The base of a floor-mounted robot is open underneath, so that a motor can be put in from below. This part closes the opening against coolant that runs under the foot.

Requirements:
- Sits in a round recess in the underside, 204 mm across and 7 mm deep. Nothing may stand below the underside, which rests on a plinth.
- The opening inside the recess is 180 mm across.
- The ledge has eight M4 threads on a 191 mm circle, the first at 22.5°.
- A soft rubber gasket, 1 mm thick, lies on the ledge and is squeezed to 0.8 mm.
- It carries no load but the gasket's pressure.
- It comes off for service of the motor and belt.
- 400 a year.

Nothing here needs more than a flat disc. It is laser cut from 2 mm mild steel and zinc plated against the coolant.

The diameter is 202 mm: 1 mm of play all round in the recess, and an 11 mm overlap on the ledge. The eight holes are 4.5 mm, so the plate finds its place over the threads without fitting work.

Depth sets the limit on thickness. Gasket 0.8, plate 2 and a low button head of 2.2 add up to 5 mm, which leaves 2 mm to the plinth. The screws stand 73 mm apart, and between them the plate's own stiffness has to press the soft rubber. The leak test will show whether 2 mm is enough for that.

CAD program (build123d, mm):

```python
"""Bottom plate."""

import math
from build123d import *

CLEARANCE = {3: 3.4, 4: 4.5, 5: 5.5, 6: 6.6}
BOTTOM_PLATE = 202
BOTTOM_CIRCLE = 191
PLATE_T = 2


def sin(angle):
    return math.sin(math.radians(angle))


def cos(angle):
    return math.cos(math.radians(angle))


def polar(circle, angles):
    return [(circle / 2 * cos(a), circle / 2 * sin(a)) for a in angles]


def ring(circle, count, start=0):
    return polar(circle, [start + 360 * k / count for k in range(count)])


BOTTOM_SCREWS = ring(BOTTOM_CIRCLE, 8, 22.5)


def prism(sketch, z0, z1, at=Plane.XY, mode=Mode.ADD):
    extrude(at.offset(z0) * sketch, z1 - z0, dir=at.z_dir, mode=mode)


def discs(d, points=((0, 0),)):
    with BuildSketch() as outline:
        with Locations(*points):
            Circle(d / 2)
    return outline.sketch


def bottom_outline():
    return discs(BOTTOM_PLATE) - discs(CLEARANCE[4], BOTTOM_SCREWS)


outline = bottom_outline
thickness = PLATE_T

with BuildPart() as flat:
    prism(outline(), 0, thickness)

result = flat.part
```
